In a spring-centred hydraulic valve, this ring passes a spring's force to a step in the body and lifts off when the spool moves outward. Measured outward from the step, which surrounds a 12 mm bore with a 0.3 mm chamfer and has a 2.5 mm vent 8.1 mm from the axis, the spool's 11.4 mm shoulder rests at 0 with its 7.5 mm stub through the ring, and the spring (11.5 mm outside, 3.9 N/mm) must be 14 mm long against a seat at 16.9 mm, to give 13.5 N. The ring travels up to 3.3 mm into a 15.5 mm pocket and meets the spool at about 0.3 m/s, up to 6,000 times an hour, in oil at 70 °C; when the spool moves away from it, oil must follow along the stub, and 100,000 rings are needed a year.

Step and shoulder touch the same face of the ring, so its thickness doesn't shift the spool's middle position. Thickness sets the spring instead: 16.9 - 14 = 2.9 mm. I blank the ring from DC01, case-harden it against the spool's blows and grind both faces.

The 8.2 mm bore leaves π/4 × (8.2² - 7.5²) = 8.6 mm² round the stub. The room behind a departing shoulder grows over π/4 × (12² - 7.5²) = 69 mm², so at 0.3 m/s the oil passes at only about 2.4 m/s.

At 14.5 mm outside, the ring bears 0.95 mm wide on the step, and 0.55 mm at the vent. The loose bore lets it sit 0.35 mm off centre. It then still has at least 0.5 mm of seat on the narrow side, and enters the pocket with 0.15 mm to spare. The web is 3.15 mm wide, more than the strip's thickness, so it can be pierced cleanly.

The part in build123d (millimetres):

```python
"""Centring washer."""

from build123d import *

STROKE = 2.8
NECK_D = 7.5
WASHER_D, WASHER_T = 14.5, STROKE + 0.1
WASHER_BORE = NECK_D + 0.7  # lets oil into the room that opens between a seated washer and the spool's shoulder
d = WASHER_D
bore = WASHER_BORE
length = WASHER_T

with BuildPart() as ring:
    with BuildSketch():
        Circle(d / 2)
        Circle(bore / 2, mode=Mode.SUBTRACT)
    extrude(amount=length)

result = ring.part
```
